Needed: 150 a year of a link that keeps a robot's tool level. It joins a fixed post to a crank at the elbow and stays parallel to the upper arm.

- Pivot distance 750 mm; axes parallel.
- Each pivot, 48 mm wide about the link's mid-plane, holds two taper roller bearings 17 × 40 × 13.25, 4 mm apart, and a seal 40 × 7 where the pin enters.
- The lower pin enters from the near side, the upper from the far side. Each opposite end is closed by a Ø56 cap with six M3 on Ø48.
- With the arm leaning back, the elbow's head, radius 92 mm, is centred 526 mm along from the lower pivot and 88 mm in front of the line between pivots. Where the arm first touches its buffer, 3° further back, these are 521 and 77 mm.
- Load along that line: 2 kN reversing in work; 17 kN in compression or 10 kN in tension if the elbow drives into a stop.
- Dusty workshop.

A straight link would run into the elbow's head: the head reaches 92 mm, and the line between the pivots passes only 88 mm from its centre. The link therefore bows away by 62 mm at mid-length. That leaves roughly 24 mm of air, and 13 mm where the arm first touches its buffer. Each degree that the buffer then gives takes about 4 mm more.

The bow turns an axial load into bending. At 17 kN the moment near the middle is about 1,050 N m. The section is 47 mm deep and 38 thick, pocketed from both faces to a web of 8 mm, and sees about 125 MPa. That is why it is ductile iron, not aluminium or grey iron. Normal work gives about 15 MPa, reversing.

Sand casting from a split pattern suits the curve and the number. Both sides lean in by 1.5° from the parting, and the pockets have 3° and rounded floors. The eyes are cast solid, then faced and bored from both sides, with a shoulder left between the two bearings.

The model, in build123d:

```python
"""Rear link.

The lower pivot's axis is at x = z = 0, the upper one's 750 up z. Far is +y, near -y and front +x.
The link's mid-plane lies at y = 118, its place on the robot.
"""

import functools
import math
from collections import namedtuple
from build123d import *

UP = (0, 0, 1)
FAR = (0, 1, 0)
NEAR = (0, -1, 0)
FRONT = (1, 0, 0)
UPPER_ARM = 750
PITCH = {3: 0.5, 4: 0.7, 5: 0.8, 6: 1, 8: 1.25, 10: 1.5, 12: 1.75}
POINT = 0.3  # a 118 degree drill's point, in diameters
Pivot = namedtuple("Pivot", "bore od width cone cup rollers journal span retainer retainer_t screw spacer shim")
LINK_PIVOT = Pivot(17, 40, 13.25, 12, 11, 14, 25, 4, 25, 5, 6, 24, (17, 24))  # bearings 30203
BEARING_Z = 7.75
SEAT_FIT = 0.025  # a bearing's seat is P7
GAUGE = 4  # blind reamed holes wider than this are drilled 1 mm deeper than they are reamed, others 0.5; this link has none
EYE_R, EYE_L, DRAFT = 28, 48, 1.5
REAR_LINK_Y, REAR_LINK_T, REAR_LINK_DEPTH, REAR_LINK_BOW = 118, 38, 47, 62
REAR_POCKETS, REAR_POCKET, REAR_BUTTONS = ((75, 352), (398, 675)), (32, 15), (56, 375, 694)
BUTTON_D, BUTTON_H = 19, 2
CAP_BOLT_R = 24


def polar(r, angle):
    return r * math.cos(math.radians(angle)), r * math.sin(math.radians(angle))


def side(y):
    """A sketch plane across the robot at y; its u is x, its v is z."""
    return Plane.XZ.offset(-y)


def facing(at, way, turn=0):
    """A place whose z points along way."""
    square = FRONT if abs(way[0]) < 1e-6 else FAR if abs(way[1]) < 1e-6 else UP
    return Location(Plane(at, square, way)) * Rot(0, 0, turn)


def ring(place, r, angles, z=0):
    """Points on a bolt circle round a place's z axis."""
    return [tuple((place * Pos(*polar(r, a), z)).position) for a in angles]


def bend_points(before, at, after, r):
    """Start, middle and end of the arc of radius r that rounds a corner."""
    a, b = (before - at).normalized(), (after - at).normalized()
    half = math.radians(a.get_angle(b)) / 2
    return at + a * (r / math.tan(half)), at + (a + b).normalized() * (r / math.sin(half) - r), at + b * (r / math.tan(half))


def outline(*points):
    """A face through corners (u, v), or (u, v, radius) where they are rounded."""
    at = [Vector(p[0], p[1]) for p in points]
    bends = [bend_points(at[k - 1], at[k], at[(k + 1) % len(at)], p[2]) if len(p) > 2 and p[2] else (at[k],) for k, p in enumerate(points)]
    edges = []
    for bend, following in zip(bends, bends[1:] + bends[:1]):
        if len(bend) == 3:
            edges.append(Edge.make_three_point_arc(*bend))
        if (following[0] - bend[-1]).length > 1e-6:
            edges.append(Edge.make_line(bend[-1], following[0]))
    face = Face(Wire(edges))
    return face if face.normal_at().Z > 0 else -face


def across(shape, y0, y1, mode=Mode.ADD, taper=0):
    """Extrudes a side outline (x, z) from y0 to y1."""
    extrude(side(y0) * shape, abs(y1 - y0), dir=FAR if y1 > y0 else NEAR, taper=taper, mode=mode)


def disc(r, u=0, v=0):
    return Pos(u, v) * Face(Wire.make_circle(r))


Holes = namedtuple("Holes", "name kind way spots d depth through lead pitch", defaults=[0])  # way: out of the face that they enter


def tapped(name, way, spots, m, depth, through=False, pitch=None):
    return Holes(name, "tap", way, spots, m, depth, through, 0, pitch or PITCH[m])


def bored(name, way, spot, d, depth, lead=0.8, through=False):
    return Holes(name, "bore", way, [spot], d, depth, through, lead)


def pilot_hole(holes):
    """Diameter and full depth of the drilled hole under a thread or a reamer."""
    if holes.kind == "tap":
        return round(holes.d - holes.pitch + 0.001, 1), holes.depth + (0 if holes.through else 3 * holes.pitch)
    return round(holes.d - 0.2, 1) if holes.d <= 13 else holes.d - 0.5, holes.depth + (0 if holes.through else 1 if holes.d > GAUGE else 0.5)


def cut_holes(groups):
    for holes in groups:
        r, deep, lead = holes.d / 2, holes.depth, holes.lead
        profile = [(0, 0), *([(r + lead, 0), (r, -lead)] if lead else [(r, 0)]), (r, -deep)]
        if holes.kind == "cone":
            profile = [(0, 0), (r, 0), (0, -deep)]
        elif holes.through or holes.kind in ("sink", "bore"):
            profile += [(0, -deep)]
        elif holes.kind == "drill":
            profile += [(0, -deep - POINT * holes.d)]
        else:
            d, full = pilot_hole(holes)
            profile += [(d / 2, -deep), (d / 2, -full), (0, -full - POINT * d)]
        tool = Solid.revolve(Plane.XZ * outline(*profile), 360, Axis.Z)
        with Locations(*[facing(spot, holes.way) for spot in holes.spots]):
            add(tool, mode=Mode.SUBTRACT)


def bearing_seats(pivot, place, length):
    """The stepped bore of a pivot's eye; place lies on the face where the pin enters."""
    inward = Plane(place).z_dir
    first, way = BEARING_Z + pivot.width, tuple(round(v, 9) for v in inward)
    back = tuple(-v for v in way)
    return [bored("shoulder between the bearings", back, tuple(place.position), pivot.od - 6, length, 0, True),
            bored("seat of seal and first bearing", back, tuple(place.position), pivot.od - SEAT_FIT, first),
            bored("seat of second bearing", way, tuple(place.position + inward * length), pivot.od - SEAT_FIT, length - first - pivot.span)]


REAR_EYE_Y = (REAR_LINK_Y - EYE_L / 2, REAR_LINK_Y + EYE_L / 2)
REAR_EYES = (facing((0, REAR_EYE_Y[0], 0), FAR), facing((0, REAR_EYE_Y[1], UPPER_ARM), NEAR))
BOW_R = (UPPER_ARM ** 2 / 4 + REAR_LINK_BOW ** 2) / (2 * REAR_LINK_BOW)
REAR_LINK_HOLES = [holes for eye in REAR_EYES for holes in (
    *bearing_seats(LINK_PIVOT, eye, EYE_L),
    tapped("cap screws", tuple(round(v) for v in Plane(eye).z_dir), ring(eye, CAP_BOLT_R, range(0, 360, 60), EYE_L), 3, 7))]


def on_bow(z):
    return BOW_R - REAR_LINK_BOW - math.sqrt(BOW_R ** 2 - (z - UPPER_ARM / 2) ** 2), z


def bowed_slot(z0, z1, width):
    with BuildSketch() as band:
        SlotArc(Edge.make_three_point_arc(on_bow(z0), on_bow((z0 + z1) / 2), on_bow(z1)), width)
    return band.sketch.face()


def drafted(shape, parting, y0, y1):
    """A cast shape that leans in from the parting on both sides."""
    across(shape, parting, y0, taper=DRAFT)
    across(shape, parting, y1, taper=DRAFT)


def cast_pocket(shape, y_face, y_floor):
    """A drafted pocket with a rounded floor."""
    with BuildPart() as pocket:
        across(shape, y_face, y_floor, taper=3)
        fillet(pocket.faces().sort_by(Axis.Y)[-1 if y_floor > y_face else 0].edges(), 2.5)
    add(pocket.part, mode=Mode.SUBTRACT)


@functools.cache
def rear_link_casting():
    near, far = REAR_LINK_Y - REAR_LINK_T / 2, REAR_LINK_Y + REAR_LINK_T / 2
    with BuildPart() as link:
        drafted(bowed_slot(0, UPPER_ARM, REAR_LINK_DEPTH), REAR_LINK_Y, near, far)
        for z in (0, UPPER_ARM):
            drafted(disc(EYE_R + 0.6, 0, z), REAR_LINK_Y, *REAR_EYE_Y)
        for face, inward in ((near, 1), (far, -1)):
            for z0, z1 in REAR_POCKETS:
                cast_pocket(bowed_slot(z0 + REAR_POCKET[0] / 2, z1 - REAR_POCKET[0] / 2, REAR_POCKET[0]), face, face + inward * REAR_POCKET[1])
            for z in REAR_BUTTONS:
                across(disc(BUTTON_D / 2, *on_bow(z)), face, face - inward * BUTTON_H, taper=15)
    return link.part


with BuildPart() as link:
    add(rear_link_casting())
    cut_holes(REAR_LINK_HOLES)

result = link.part
```
